A laser receiver tells a floor machine how high its working head stands. It has to sit firmly on a round neck that turns by hand; the part between them is wanted, 100 a year.

Datum: the centre of the neck's flat top, 50 mm across.
- The neck has two M3 threads, 12 mm to either side and 7 mm in front of the centre.
- The receiver is 62 mm wide, 28 mm deep and 168 mm high, and weighs 0.28 kg. It stands centred over the neck. Its edges are rounded to 5.2 mm.
- In its back, 106.2 mm above its underside, is an M5 thread for a hand knob with a 12 mm stud. The thread is 9 mm deep.
- Front and sides must stay open to the laser.
- Hire customers knock it: allow for 50 N at the receiver's top.
- It stands in rain and cement splashes.

An angle does the job: a foot under the receiver and an upright behind it, so nothing hides its front or sides. I laser-cut it from stainless sheet and bend it once. Stainless needs no paint that splashes and knocks would spoil.

The knock sets the thickness. 50 N at 173 mm above the neck is 8.6 N m. With 4.76 mm sheet, 40 mm wide, the section modulus is 151 mm³ and the stress 57 MPa, so the bracket springs back and the height reading stays true.

The upright's inner face is 14 mm behind the centre, against the receiver's back. The bend's inside radius is 5 mm, just small enough for the receiver's rounded edge. It is 125 mm high, with a 5.5 mm hole at 111 mm for the knob. The stud then enters the receiver by 7.2 mm and doesn't reach the thread's end.

The receiver stands on the foot, so the two M3 holes are countersunk from above. The upright's top corners are rounded to 4 mm for the hands that turn it. That alone would leave the laser-cut edges sharp along the sheet's faces, where they can cut those hands, so the whole outline is broken by 0.3 mm on both faces.

CAD program (build123d, mm):

```python
"""Receiver bracket."""

from build123d import *

BACK = (0, 1, 0)
UP = (0, 0, 1)
SIDES = (-1, 1)
BELOW = (Align.CENTER, Align.CENTER, Align.MAX)
PLATE_5 = 4.76
CLEAR = {3: 3.4, 4: 4.5, 5: 5.5, 6: 6.6, 8: 9}
SINK = 2.24
EDGE_BREAK = 0.3  # on cut edges that a hand meets
NECK_Z = 521
NECK_H = 33
RECEIVER_T = 28
BRACKET_W, BRACKET_H, BRACKET_SCREWS, KNOB_Z = 40, 125, [(s * 12, -7) for s in SIDES], 665


def drilled(d, depth, face, points, sink=0):
    """Holes from points on a face that looks along face, countersunk to the diameter sink."""
    with Locations(*[Plane(origin=p, z_dir=face) for p in points]):
        Cylinder(d / 2, depth, align=BELOW, mode=Mode.SUBTRACT)
        if sink:
            Cone(0, sink / 2, sink / 2, align=BELOW, mode=Mode.SUBTRACT)


def countersunk(m, depth, face, points):
    drilled(CLEAR[m], depth, face, points, SINK * m)


def outline(plane, *corners):
    """A sketch through corners (u, v) or (u, v, edge): a positive edge is a radius, a negative one a chamfer."""
    with BuildSketch() as sketch:
        with BuildLine():
            Polyline(*[c[:2] for c in corners], close=True)
        make_face()
        for u, v, edge in (c for c in corners if len(c) == 3):
            corner = sketch.vertices().sort_by_distance((u, v, 0))[0]
            fillet(corner, edge) if edge > 0 else chamfer(corner, -edge)
    return plane * sketch.sketch


def folded(plane, t, r, *outside):
    """The section of a sheet whose outer face runs through these corners and turns left by right angles."""
    points = [Vector(p) for p in outside]
    inward = [Vector(), *[(b - a).normalized().rotate(Axis.Z, 90) * t for a, b in zip(points, points[1:])], Vector()]
    inside = [tuple(p + inward[k] + inward[k + 1])[:2] for k, p in enumerate(points)]
    return outline(plane, outside[0], *[(*p, r + t) for p in outside[1:-1]], outside[-1], inside[-1], *[(*p, r) for p in inside[-2:0:-1]], inside[0])


def cut_edges(sheet, t):
    """The outline of a sheet, on both of its faces."""
    across = sheet.edges().filter_by(lambda edge: abs(edge.length - t) < 0.001)
    rims = [face for face in sheet.faces() if any(edge in across for edge in face.edges())]
    return [edge for face in rims for edge in face.edges() if edge not in across and not edge.is_closed]


t, back = PLATE_5, RECEIVER_T / 2 + PLATE_5
with BuildPart() as bracket:
    extrude(folded(Plane.YZ, t, 5, (-RECEIVER_T / 2, 0), (back, 0), (back, BRACKET_H)), BRACKET_W / 2, both=True)
    fillet(bracket.edges().filter_by(Axis.Y).group_by(Axis.Z)[-1], 4)
    chamfer(cut_edges(bracket, t), EDGE_BREAK)
    countersunk(3, t, UP, [(x, y, t) for x, y in BRACKET_SCREWS])
    drilled(CLEAR[5], t, BACK, [(0, back, KNOB_Z - NECK_Z - NECK_H)])

result = bracket.part
```
